The top of a microscope's lamp collector closes a cup, clamps the iris in it, and holds a field lens and a loose 40 mm filter disc that the user changes by hand. With the iris's upper face as datum, the cup has an M52 x 0.75 thread up to its rim at 5.3 mm; a grip ring round the cup, 66.9 mm inside at its top, ends at 5.25 mm and must be kept from lifting off, yet turn freely. The lens, 38 mm across and 3.8 mm high with its flat side down, sits 12.5 mm up, the iris opens to 30 mm, and the condenser above can come down to 20.5 mm; dust and fingerprints are wiped off with 70% ethanol. Make 2,000 a year.

Everything this cap holds is round and on one axis, so it is turned from 6061 aluminium and anodised; only two finger notches are milled.

The threaded spigot reaches 5.5 mm below the flange and presses on the iris. The cup's rim is 5.3 mm up, so 0.2 mm stays open there and the iris is surely clamped. The thread engages over 3.2 mm, about four turns.

The flange is 73 mm across and 3 mm thick. It covers the grip ring and leaves it 0.25 mm to turn in.

Inside, a 36 mm bore clears the iris's opening and leaves a ledge for the lens in its 38.1 mm seat. The lens is glued in, so it stays when the filter is lifted out or the microscope is tipped. The filter's seat is 40.5 mm across and starts 4 mm above the lens's flat face, so the disc clears the 3.8 mm lens by 0.2 mm. It is 3 mm deep. The top is then 19.5 mm up, 1 mm below the condenser at its lowest.

Two opposite notches, 24 mm wide, bare the disc's edge for the fingers. They stop 0.5 mm above its seat.

The part in build123d (millimetres):

```python
"""Collector cap. z = 0 is the flange's underside, 5.5 mm above the iris's upper face."""

from math import radians, tan
from build123d import *

CUT = Mode.SUBTRACT


def oblong(u0, u1, v0, v1, r=0):
    return [(u0, v0, r), (u1, v0, r), (u1, v1, r), (u0, v1, r)]


def outline(points):
    """A sketch from corners (u, v) or (u, v, radius); a list among them is a spline on from the corner before."""
    with BuildSketch() as sketch:
        with BuildLine():
            last = points[0]
            for p in [*points[1:], points[0]]:
                run = p if isinstance(p, list) else [p]
                if run[-1][:2] != last[:2]:
                    (Spline if run is p else Line)(*[q[:2] for q in (last, *run)])
                last = run[-1]
        make_face()
        for u, v, *r in [p[-1] if isinstance(p, list) else p for p in points]:
            if any(r):
                fillet(sketch.vertices().sort_by_distance((u, v, 0))[0], r[0])
    return sketch.face()


def slab(points, start, end, plane=Plane.XY, mode=Mode.ADD, taper=0):
    face = outline(points)
    if taper:
        small = Face(face.outer_wire().offset_2d(-abs(end - start) * tan(radians(taper))))
        loft([plane.offset(start) * face, plane.offset(end) * small], ruled=True, mode=mode)
    else:
        extrude(plane.offset(start) * face, end - start, plane.z_dir, mode=mode)


def spin(profile, at=Pos(), mode=Mode.ADD):
    add(at * Solid.revolve(Plane.XZ * outline(profile), 360, Axis.Z), mode=mode)


def drill(holes):
    tools = []
    for h in holes:
        plane = Plane(h.at, z_dir=h.way)
        tools.append(Solid.make_cone(h.d / 2, 0, h.d / 2, plane) if h.kind == "sink" else Solid.make_cylinder(h.d / 2, h.depth, plane))
        if h.kind == "tap":
            tools[-1] += Solid.make_cylinder(round(h.d - h.pitch, 2) / 2, h.depth + 2.5 * h.pitch, plane)
    for tool in tools:
        add(tool, mode=CUT)


def steps(start, *lengths):
    """One side of a turned profile: from z = start, each (diameter, z where it ends)."""
    ends = [start] + [z for d, z in lengths]
    return [(d / 2, z) for (d, z1), z0 in zip(lengths, ends) for z in (z0, z1)]


def hollow(outer, inner=None):
    return outer + (inner or [(0, outer[0][1]), (0, outer[-1][1])])[::-1]


IRIS_T = 5
COLLECTOR_H = 18.5
FIELD_IRIS_Z = 8
SPIGOT_Z = FIELD_IRIS_Z + IRIS_T - COLLECTOR_H
COLLECTOR_CAP = hollow([*steps(SPIGOT_Z, (50.9, -4.5), (52, -1.3), (50.9, 0)), (36.5, 0), (36.5, 2.5), (36, 3), (22, 3), (22, 14)], steps(SPIGOT_Z, (36, 7), (38.1, 11), (40.5, 14)))
FILTER_NOTCH, FILTER_Z = oblong(-25, 25, -12, 12), 11.5
profile = COLLECTOR_CAP
notch = FILTER_NOTCH
start = FILTER_Z
end = 15
holes = ()

with BuildPart() as piece:
    spin(profile)
    slab(notch, start, end, mode=CUT)
    drill(holes)

result = piece.part
```
